We need 10,000 tubes a year to carry the propeller shafts of a bait boat through its hull, in fresh water and silt. Distances run aft from the floor of the motor bracket's collar, which has a 12.08 mm bore, 5 mm deep. The shaft is 5 mm thick between its bearings. These are 4 × 9 × 4 mm and lie at 0 to 4 and at 58.5 to 62.5 mm; a 4 × 9 × 3 mm lip seal lies at 63 to 66. The tube passes a 12.2 mm hole in the hull's ABS post, whose aft face, spot-faced to 15.4 mm, lies at 60 mm. A lock nut turns from 69 mm on. The shaft runs at 7,000 rpm in both directions with up to 10 N of thrust, and no water may pass the tube on either side.

Two bearing seats in line, and a body that lives in water: I turn it from C360 brass, which cuts fast and doesn't rust.

The tube is 66 mm long and 12 mm outside, with an 8 mm bore that clears the shaft and holds grease. Both seats are 9 mm, toleranced +0.005 / -0.010 mm, for a transition fit that keeps the bearings' play. The fore seat is 4 mm deep, so its bearing ends flush and its step takes the pull when the boat goes astern. The aft seat is 8 mm deep and holds bearing and seal.

A flange, 15 mm across and 2 mm thick, sits against the post's aft face. It sets the tube's position in the hull. Thrust ahead goes from the fore bearing into the floor of the bracket's collar. The outside is held to 0 / -0.027 mm, which leaves a close fit in the collar and a thin gap for adhesive in the post.

Between the two supports the outside drops to 10 mm to save weight, leaving a 1 mm wall.

The part in FreeCAD (millimetres):

```python
"""Stern tube."""

import FreeCAD as App
import Part
from FreeCAD import Vector

POST_Y = 180
BEARING = (4, 9, 4)
TUBE_Y, TUBE_L, TUBE_D, TUBE_BORE, TUBE_FLANGE, TUBE_AFT_SEAT = 120, 66, 12, 8, (15, 2), 8
WAIST_D, WAIST, WAIST_RAMP = 10, (8, 50), 3  # the tube is lightened between the bracket and the hull
TUBE_EDGE = 0.4
TUBE_LEAD = (0.3, 0.5)
TUBE_CONE = 1.5


def turned(outline):
    """A round piece about z from its (radius, z) outline."""
    points = [Vector(x, 0, z) for x, z in outline]
    profile = Part.Face(Part.makePolygon(points + points[:1]))
    return profile.revolve(Vector(0, 0, 0), Vector(0, 0, 1), 360)


flange, (lead, lead_in) = POST_Y - TUBE_Y, TUBE_LEAD
seat, bore, r = BEARING[1] / 2, TUBE_BORE / 2, TUBE_D / 2

result = turned([(seat + lead, 0), (r - TUBE_EDGE, 0), (r, TUBE_EDGE), (r, WAIST[0]), (WAIST_D / 2, WAIST[0] + WAIST_RAMP), (WAIST_D / 2, WAIST[1] - WAIST_RAMP), (r, WAIST[1]),
               (r, flange), (TUBE_FLANGE[0] / 2, flange), (TUBE_FLANGE[0] / 2, flange + TUBE_FLANGE[1]),
               (r, flange + TUBE_FLANGE[1] + TUBE_CONE), (r, TUBE_L - TUBE_EDGE), (r - TUBE_EDGE, TUBE_L), (seat + lead, TUBE_L), (seat, TUBE_L - lead_in),
               (seat, TUBE_L - TUBE_AFT_SEAT), (bore, TUBE_L - TUBE_AFT_SEAT), (bore, BEARING[2]), (seat, BEARING[2]), (seat, lead_in)])
Part.show(result)
```
